A circuit board printer that also places components needs somewhere to keep loose chips beside the work. This tray rides on the moving bed.

Requirements, measured from the tray's centre on the bed's sheet steel top:

- Hold at least eight kinds of small parts apart, open to a pick-up nozzle from above.
- Keep them near the work surface, which is 12 mm above the sheet. The print nozzle can descend to 13 mm above it; the pick-up nozzle reaches lower.
- Fasten to two M3 threads in the sheet, at (-15.5, -75) and (15.5, 75) mm.
- Stay clear of a plate at 150 °C that begins 25.5 mm to the right, the bed's edge 27.5 mm to the left, and a window 88 mm to the front.
- Parts must stay put as the bed starts and stops.
- Yearly need: 100.

The hot plate stands a few millimetres away, which rules out common plastics. I mill the tray from 6061 and anodise it grey.

It is 43 x 164 x 10 mm. That leaves 4 mm to the hot plate and brings the top to within 2 mm of the work surface, still 3 mm under the print nozzle's lowest position.

Nine pockets in three rows of three give one more than asked. Each is 10 x 40 mm, with 3 mm walls between them. They are only 1.5 mm deep: the rim stops a chip from sliding out, while nozzle and tweezers still reach it. Corners of 2.5 mm radius let a 5 mm cutter do the work.

The two screws sit at opposite corners, beyond the ends of the pockets. Their holes are countersunk so that the heads lie flush.

The part in CadQuery (millimetres):

```python
"""Part tray. Nine shallow pockets for loose parts."""

import cadquery as cq

CLEARANCE = {2: 2.4, 2.5: 2.9, 3: 3.4, 4: 4.5, 5: 5.5, 6: 6.6}
TRAY_H = 10
POCKET_DEPTH = 1.5
POCKET_R = 2.5
TRAY_X, TRAY_Y, POCKET_Y, POCKET_L, POCKET_W, POCKET_PITCH = (-104, -61), (86, 250), 168, 40, 10, (13, 43)


def inset(limits, by):
    return limits[0] + by, limits[1] - by


def mid(limits):
    return sum(limits) / 2


SCREW_D = 3  # ISO10642 M3x16
PART_TRAY = mid(TRAY_X), mid(TRAY_Y)
TRAY_SCREWS = [(x - PART_TRAY[0], y - PART_TRAY[1]) for x, y in zip(inset(TRAY_X, 6), inset(TRAY_Y, 7))]

pockets = (
    cq.Workplane("XY", origin=(0, POCKET_Y - PART_TRAY[1], TRAY_H))
    .rarray(*POCKET_PITCH, 3, 3)
    .rect(POCKET_W, POCKET_L)
    .extrude(-POCKET_DEPTH)
    .edges("|Z")
    .fillet(POCKET_R)
)

tray = (
    cq.Workplane("XY")
    .rect(TRAY_X[1] - TRAY_X[0], TRAY_Y[1] - TRAY_Y[0])
    .extrude(TRAY_H)
    .edges("|Z")
    .fillet(1.5)
    .cut(pockets)
    .faces(">Z")
    .workplane(origin=(0, 0, TRAY_H))
    .pushPoints(TRAY_SCREWS)
    .cskHole(CLEARANCE[SCREW_D], round(2.24 * SCREW_D + 0.05, 1), 90)
)

result = tray
```
